A counter-top juice press of 6.4 kg stands loose on smooth, often wet worktops, and needs four feet that don't slip or mark. That makes 80,000 a year.

Each foot goes into a plain drilled hole in the underside of an iron base, 8 mm across and 12 mm deep, with a flat face about 20 mm wide round it. The underside must stand 9 mm above the worktop. When the user pulls the lever down, the two front feet can carry the whole press and 250 N more, about 160 N each. The press is picked up and put down daily, so the feet have to stay in. They meet fruit acid, washing-up water and traces of grease.

Grip on a wet top and contact with grease point to nitrile rubber (NBR). The foot is one moulding, with no separate fixing.

The pad is 9 mm high and 19 mm across at the top, so it stays within the 20 mm face. It tapers to 17.5 mm below, where a 1.5 mm radius rounds the edge. That leaves a flat of about 170 mm², and 160 N presses on it with about 1 MPa.

A stem holds it in the plain hole. It is 7.6 mm thick, so it enters freely, and carries three barbs of 9 mm that are squeezed by 0.5 mm all round. They taper towards the tip, so they go in more easily than they come out. The stem is 10 mm long and stops short of the hole's floor, so the pad seats fully.

The mould parts at the shoulder, and two side jaws form the barbs.

The part in FreeCAD (millimetres):

```python
"""Foot."""

import FreeCAD as App
import Part
from FreeCAD import Vector

CHAMFER = 1
BASE_Z = 9
FOOT_D, FOOT_TIP_D, FOOT_EDGE = 19, 17.5, 1.5
STEM_D, BARB_D, BARB_LAND, BARB_PITCH, BARBS = 7.6, 9, 0.5, 3, 3  # a fir-tree stem

barb = [(BARB_D / 2, 0), (BARB_D / 2, BARB_LAND), (STEM_D / 2, BARB_PITCH)]
barbs = [(r, BASE_Z + CHAMFER + k * BARB_PITCH + z) for k in range(BARBS) for r, z in barb]

profile = [
    (0, 0),
    (FOOT_TIP_D / 2, 0),
    (FOOT_D / 2, BASE_Z),
    (STEM_D / 2, BASE_Z),
    (STEM_D / 2, BASE_Z + CHAMFER),
    *barbs,
    (0, barbs[-1][1]),
    (0, 0),
]
wire = Part.makePolygon([Vector(r, 0, z) for r, z in profile])
foot = Part.Face(wire).revolve(Vector(0, 0, 0), Vector(0, 0, 1), 360)

bottom = min(foot.Faces, key=lambda f: f.CenterOfMass.z)
result = foot.makeFillet(FOOT_EDGE, bottom.Edges)
Part.show(result)
```
